Under the steel floor of a 200 kg wheeled robot, a cross plate must hold the pivots of a left and a right suspension arm, 40 plates a year. Measured from the robot's midline and the ground, the floor's underside lies at z = 330 mm and reaches x = ±265, a 110 mm wide tie plate runs lengthwise with its top at z = 162, and the arms' bronze bushes, 22 mm outside with a seat 5.5 mm long, sit at x = ±72, z = 203, where each can pull down with 4 kN at full bump. An M8 screw with a 13 mm head must pass through the plate's plane at x = ±190, z = 305 to reach a damper, and a towing eye needs an M6 thread near the middle. Floor and tie plate are 3.04 mm thick and have slots for 30 mm tabs, at x = ±160 in the floor and at x = 0 in the tie plate.

The main loads lie in the plate's own plane, and the welded floor and tie plate hold it against the smaller forces of braking and towing, which act across it. So a flat laser-cut profile does the job without folds.

- **Thickness:** 6.35 mm S235 gives each bush its full 5.5 mm seat. Strength isn't the limit: with both pivots loaded, the section across the 46 mm centre hole carries 8000 / (154 × 6.35) = 8 MPa.
- **Outline:** 200 mm wide round the pivots, then out to 430 mm under the floor. This lengthens the weld and brings the plate out to the damper screws, which pass through 16 mm holes.
- **Location:** two 30 mm tabs enter the floor and one enters the tie plate. They stop 0.5 mm short of the far faces, so nothing stands proud.
- **Bores:** the 22 mm holes are reamed after welding, because the heat would pull finished bores out of line. The program shows them finished; the laser cuts them at 20 mm, which leaves 1 mm a side to bore them in line before reaming.
- **Towing:** M6 threads at x = ±33.

CAD program (CadQuery, mm):

```python
"""Hanger. A cross plate under the robot's floor, in which two arms swing.

It is drawn flat: y is the height above the ground, which the brief calls z, and z runs through the thickness.
"""

import cadquery as cq

SIDES = (1, -1)


def both(*points):
    """Points of the left side, then their mirror images."""
    return [(s * p[0], *p[1:]) for s in SIDES for p in points]


def whole(*half):
    """A symmetric outline from its left half."""
    return [*half, *((-p[0], *p[1:]) for p in reversed(half))]


STEEL = 3.04
HANGER_T = 6.35
AXLE_Z = 203
PIVOT_X = 72
TOP_EYE = (190, 305)
HANGER_SCREWS = both((33, 195))
TAB = 30
TAB_SHORT = 0.5
HANGER_TAB_X = 160
TUB_Z = 330
KEEL_Z = 162

hanger = (
    cq.Workplane("XY")
    .polyline(whole((100, KEEL_Z), (100, 275), (215, 286), (215, TUB_Z)))
    .close()
    .extrude(HANGER_T)
    .edges("|Z")
    .filter(lambda e: e.Center().y < 300)
    .fillet(10)
)

tabs = (
    cq.Workplane("XY")
    .pushPoints([*both((HANGER_TAB_X, TUB_Z)), (0, KEEL_Z)])
    .rect(TAB, 2 * (STEEL - TAB_SHORT))
    .extrude(HANGER_T)
)

hanger = (
    hanger.union(tabs)
    .faces(">Z")
    .workplane(origin=(0, 0, 0))
    .pushPoints(both((PIVOT_X, AXLE_Z)))
    .hole(22)
    .pushPoints([(0, 235)])
    .hole(46)
    .pushPoints(HANGER_SCREWS)
    .hole(6)  # tapped for a towing eye, and plugged by screws
    .pushPoints(both(TOP_EYE))
    .hole(16)  # lets the damper's bolt through
)

result = hanger
```
